- Holds the fixed contact on which a limit switch's moving contact lands when the switch operates, and connects it to a terminal.
- Datum: the terminal's axis, at the floor of the insulating base.
- Terminal: flat face 4.5 across at floor level, with a 2.4 spigot that is riveted to a head 3.4 across.
- Fixed contact: 6.2 mm along from the datum, seated 1.4 above the floor. Head 2.5, shank 1.2; the riveted tail needs 0.3 below.
- The base has a straight pocket 4.6 wide and 0.8 deep along this line.
- Parts at other potentials, up to 30 V, stand in the same line at −4.3 and +8.85. Keep at least 1 mm of air to both.
- The contact presses with about 0.4 N and passes 1 A. The 0.6 contact gap is adjusted here during assembly and must then stay.
- 100,000 a year.

The gap is set by bending this part, so it must yield when adjusted and hold still under the contact. A strip of C260 brass, 0.5 thick, does both and carries 1 A. A progressive die cuts, pierces and bends it.

The strip is 4.5 wide, so the 4.6 pocket keeps it from turning on its single rivet. A flat foot lies on the terminal, then the strip climbs 0.9 on a slope and runs level under the contact. That puts the contact's seat at 1.4 and leaves 0.6 of air under the riveted tail.

From the rivet's edge to the contact is 4.5 mm. Under 0.4 N the arm bends 0.4 × 4.5³ / (3 × 110,000 × 0.047) = 0.002 mm, which is nothing beside a 0.6 gap.

The foot ends 2.5 behind the terminal's axis and the arm 1.6 beyond the contact's. This leaves 1.8 and 1.05 of air to the neighbours. The holes are 2.5 for the spigot and 1.3 for the contact's shank.

CAD program (build123d, mm):

```python
"""NO carrier."""

from build123d import *

FLOOR_Z = 19.6
STRIP_T, STRIP_R, STRIP_W, FOOT_L, ARM_L, SPIGOT_HOLE = 0.5, 0.6, 4.5, 2.5, 1.6, 2.5
NO_X = 0.8
BLADE_Z = 22.8
CONTACT_X = 7
CONTACT_H = 0.6
CONTACT_HOLE = 1.3
CONTACT_GAP = 0.6
NO_Z = BLADE_Z - 2 * CONTACT_H - CONTACT_GAP
MID = STRIP_T / 2
NO_LINE = [(-FOOT_L, MID), (2.6, MID), (4.2, NO_Z - FLOOR_Z - MID), (CONTACT_X - NO_X + ARM_L, NO_Z - FLOOR_Z - MID)]


def bent(line, t, radius, width):
    """A strip bent along its middle line, with one inner radius or one for each bend."""
    with BuildPart() as strip:
        with BuildLine(Plane.XZ) as path:
            FilletPolyline(*line, radius=[r + t / 2 for r in radius] if isinstance(radius, tuple) else radius + t / 2)
        with BuildSketch(Plane(path.wire() @ 0, x_dir=(0, 1, 0), z_dir=path.wire() % 0)):
            Rectangle(width, t)
        sweep()
    return strip.part


line = NO_LINE
terminal_x = NO_X

with BuildPart() as strip:
    add(bent(line, STRIP_T, STRIP_R, STRIP_W))
    Hole(SPIGOT_HOLE / 2)
    with Locations((CONTACT_X - terminal_x, 0)):
        Hole(CONTACT_HOLE / 2)

result = strip.part
```
